- Carries one cable through the wall of an underwater housing; the cable is sealed in with epoxy.
- Datum: the outer face of the wall.
- Wall: 8 mm thick, with a 10.2 mm hole and an O-ring recess 13.8 mm in diameter. A thin M10 x 1 nut, 3 mm high, goes on inside. Some fittings screw into an M10 x 1 thread 15 mm deep instead, with a narrower way for the wires beyond it.
- Neighbouring fittings stand 18.3 mm apart. On the crowded wall a channel 15.3 mm wide and 3 mm deep must keep the fitting from turning.
- Cables: 5.5 mm sheath, or 7 mm sheath over a 5 mm core that can be stripped.
- Load: 1.0 MPa, which pushes a 7 mm cable inward with 38 N.
- Salt water.
- 2,800 a year.

One fitting takes both cables. The bore is 6 mm, which passes a 5.5 mm sheath or a stripped 5 mm core. Above it is an epoxy cup, 10 mm wide and 13 mm deep. A 7 mm sheath bonded for 12 mm of that depth has 264 mm² of surface, so 38 N makes only 0.14 MPa.

It is turned from 6061 hexagon bar, 15 mm across flats, and anodised. That hexagon covers the 13.8 mm O-ring recess and fits the channel with 0.3 mm play. Its corners measure 17.3 mm, so neighbours 18.3 mm apart don't touch. Above 8 mm the head is turned down to 13 mm round.

The M10 x 1 stem is 13 mm long. It passes the wall and the nut with 2 mm to spare, and stops 2 mm short of the end of the 15 mm thread.

The model, in OpenSCAD:

```openscad
// Penetrator.

$fn = 96;

BREAK = 0.5;
PEN_THREAD = 10;
PEN_LENGTH = 13;
PEN_HEX = 15;
PEN_HEX_H = 8;
PEN_D = 13;
PEN_H = 16;
POT_D = 10;
POT_DEPTH = 13;
CABLE_D = 5.5;
CABLE_PLAY = 0.5;
eps = 0.01;

// The M10 x 1 stem, and the hexagon that stands on the wall.
module port_stem() {
    cylinder(h = PEN_HEX_H, r = PEN_HEX / 2 / cos(30), $fn = 6);
    rotate_extrude()
        polygon([
            [0, -PEN_LENGTH],
            [PEN_THREAD / 2 - BREAK, -PEN_LENGTH],
            [PEN_THREAD / 2, -PEN_LENGTH + BREAK],
            [PEN_THREAD / 2, eps],
            [0, eps]
        ]);
}

cable = CABLE_D;

difference() {
    union() {
        port_stem();
        cylinder(h = PEN_H, d = PEN_D);
    }
    translate([0, 0, -PEN_LENGTH - eps])
        cylinder(h = PEN_LENGTH + PEN_H + 2 * eps, d = cable + CABLE_PLAY);
    translate([0, 0, PEN_H - POT_DEPTH])
        cylinder(h = POT_DEPTH + eps, d = POT_D);
}
```
